A small motor stirs a titrator's sample by turning two magnets under the cup. This part holds the magnets on the motor's shaft. Heights are from the top of the motor's mounting plate.

- Shaft: plain, 2 mm, ending at 6 mm.
- Two screw heads, 4 mm across and 1.6 mm high, lie 8.5 mm either side of the shaft.
- Magnets: two discs, 10 x 5 mm, one with its north pole up and the other with its south. Their centres are 15 mm apart, under the ends of a 20 mm stir bar.
- The platform's underside is at 12.5 mm. The magnets should run close to it without touching.
- Speed: up to 1,100 rpm, in balance.
- Dry, 5 to 40 °C.
- Production is 1,500 a year, with tooling paid off over five years.

Two pockets and a hub in one light, symmetrical piece suit moulding, and ABS takes glue well and doesn't disturb the magnets' field.

The pockets are 5 mm deep, so the magnets end flush with the top at 11.5 mm, 1 mm below the platform. Walls of about 1.6 mm surround them. At 1,100 rpm a 2.9 g magnet pulls outward with 0.0029 x 0.0075 x 115² = 0.29 N, which wall and glue hold easily.

The hub has to turn between the screw heads, whose inner edges are 6.5 mm from the shaft. It is 4.4 x 10 mm, so its corners swing at 5.5 mm and clear them by 1 mm. The pockets' undersides lie at 5 mm, well above the heads.

The shaft's hole is blind and 5 mm deep. The shaft's end stops in it and sets the height, with no gauge at assembly. An M2 set screw holds the hub. It enters along the 10 mm side, where it has almost 4 mm of thread, and its hole is tapped after moulding.

The part in CadQuery (millimetres):

```python
"""Magnet carrier. Z = 0 is the hub's lower end, 1 mm above the top of the motor's mounting plate."""

from math import radians, tan
import cadquery as cq

MAGNET_X = 7.5
HUB = (5, 2.5)


def cone(r, z0, z1, draft=0.0):
    """Radius r at z0, narrowing toward z1 by the draft."""
    end = r - abs(z1 - z0) * tan(radians(draft))
    low, high = (r, end) if z0 < z1 else (end, r)
    return cq.Solid.makeCone(low, high, abs(z1 - z0), cq.Vector(0, 0, min(z0, z1)))


reach, screw_z = HUB
magnets = cq.Workplane("XY").pushPoints([(-MAGNET_X, 0), (MAGNET_X, 0)])
cups = magnets.eachpoint(lambda loc: cone(6.8, 4, 10.5, 1).moved(loc))
pockets = magnets.eachpoint(lambda loc: cone(5.1, 11, 5.5, 0.6).moved(loc))
bar = cq.Workplane("XY").workplane(offset=4).rect(2 * MAGNET_X, 2 * reach).extrude(2)
bore = cq.Workplane("XY").circle(1.05).extrude(5)
screw_hole = cq.Workplane("XZ", origin=(0, 0, screw_z)).circle(1).extrude(-reach)

# one magnet has its north pole up, the other its south
carrier = (
    cq.Workplane("XY")
    .workplane(offset=4)
    .workplane(invert=True)
    .rect(4.4, 2 * reach)
    .extrude(4, taper=1)
    .union(bar)
    .union(cups)
    .cut(pockets)
    .cut(bore)
    .cut(screw_hole)
)

result = carrier
```
